- Job: connect one unstripped solid wire to a circuit board in a network jack, gripping the copper for years.
- Wire: copper 0.40 to 0.64 mm, about 1 mm over the insulation. A punch tool drives it down toward the board, and it comes to rest across the contact about 4.9 mm above the board.
- Board: 1.6 mm thick, with a plated slot of 2.0 x 0.7 mm to solder into; at most 0.7 mm is free on its far side.
- Surroundings: a plastic pocket, 2.5 x 0.6 mm at its tightest, 4 mm above the board. The plastic ends 10.4 mm above the board, and the contact must stay below that.
- Current: 1.5 A, at up to 60 °C.
- Press limit: no slot narrower than 0.8 of the strip's thickness.
- Quantity: 8,000,000 a year.

A fork does both jobs: its edges cut the insulation, and its tines keep pressing on the copper. The slot must be under the thinnest wire, 0.40, so it is 0.36. The press limit then allows strip up to 0.36/0.8 = 0.45, and all of it is used.

The part is a flat phosphor bronze blank, stamped in a progressive die and tinned for soldering. It needs no bends.

It is 2.2 wide, which leaves 0.15 a side in the pocket for the tines to open. That is enough at the resting wire, where the thickest opens each tine (0.64 - 0.36)/2 = 0.14. But the tines lean outward from their roots, 3.9 below the wire, and the tips, 3.5 above it, move 0.14 x (1 + 1.5 x 3.5/3.9) = 0.33. With straight outer edges the pocket would leave them about 0.2, and they would run into its walls, about 0.13 short of room. So the outer edges taper from 2.2 wide at 4.9 above the board to 1.8 at the tips, which leaves the tips about 0.4 a side. Their corners are rounded 0.1, as 0.2 would not fit on the narrowed tips. Above the resting wire the tines carry no load, so the grip stays. The slot starts about 0.8 mm above the board with a round end. It flares over its last 1 mm, up to 8.4 above the board, to centre the wire. The resting wire sits well below the flare.

Shoulders stand on the board and set the height. The solid tab, 1.8 x 0.45 = 0.81 mm², carries nearly the section of both tines. Its tapered point finds the plated slot and ends 0.5 past the board.

The part in FreeCAD (millimetres):

```python
"""IDC. Flat, with the shoulders that stand on the board at y = 0."""

import FreeCAD as App
import Part
from FreeCAD import Vector

BOARD_T = 1.6
TAIL_OUT = 0.5
IDC_T, IDC_W, IDC_L, IDC_R = 0.45, 2.2, 8.4, 0.1
TIP_W, REST_Y = 1.8, 4.9  # the tines narrow above the resting wire, so that their tips can lean outward in the pocket
GAP_W, GAP_END, MOUTH_W, MOUTH_L = 0.36, 1, 1.3, 1
TAB_W, POINT_W = 1.8, 1.2  # a solid tab, soldered in the board, with the section of both tines


def idc_flank():
    """One edge of the IDC, from its point up the tab to the shoulder."""
    return [(POINT_W / 2, -BOARD_T - TAIL_OUT), (TAB_W / 2, -BOARD_T), (TAB_W / 2, 0), (IDC_W / 2, 0)]


tine = [(IDC_W / 2, REST_Y), (TIP_W / 2, IDC_L), (MOUTH_W / 2, IDC_L), (GAP_W / 2, IDC_L - MOUTH_L), (GAP_W / 2, GAP_END)]
half = idc_flank() + tine

right = [Vector(u, v, -IDC_T / 2) for u, v in half]
left = [Vector(-u, v, -IDC_T / 2) for u, v in reversed(half)]
gap_end = Part.Arc(right[-1], Vector(0, GAP_END - GAP_W / 2, -IDC_T / 2), left[0]).toShape()
outline = Part.Wire(
    Part.makePolygon(right).Edges
    + [gap_end]
    + Part.makePolygon(left + [right[0]]).Edges
)
idc = Part.Face(outline).extrude(Vector(0, 0, IDC_T))

tip_edges = [
    e
    for e in idc.Edges
    if all(abs(v.Y - IDC_L) < 1e-6 for v in e.Vertexes)
    and abs(e.Vertexes[0].X - e.Vertexes[-1].X) < 1e-6
]
idc = idc.makeFillet(IDC_R, tip_edges)

result = idc
Part.show(result)
```
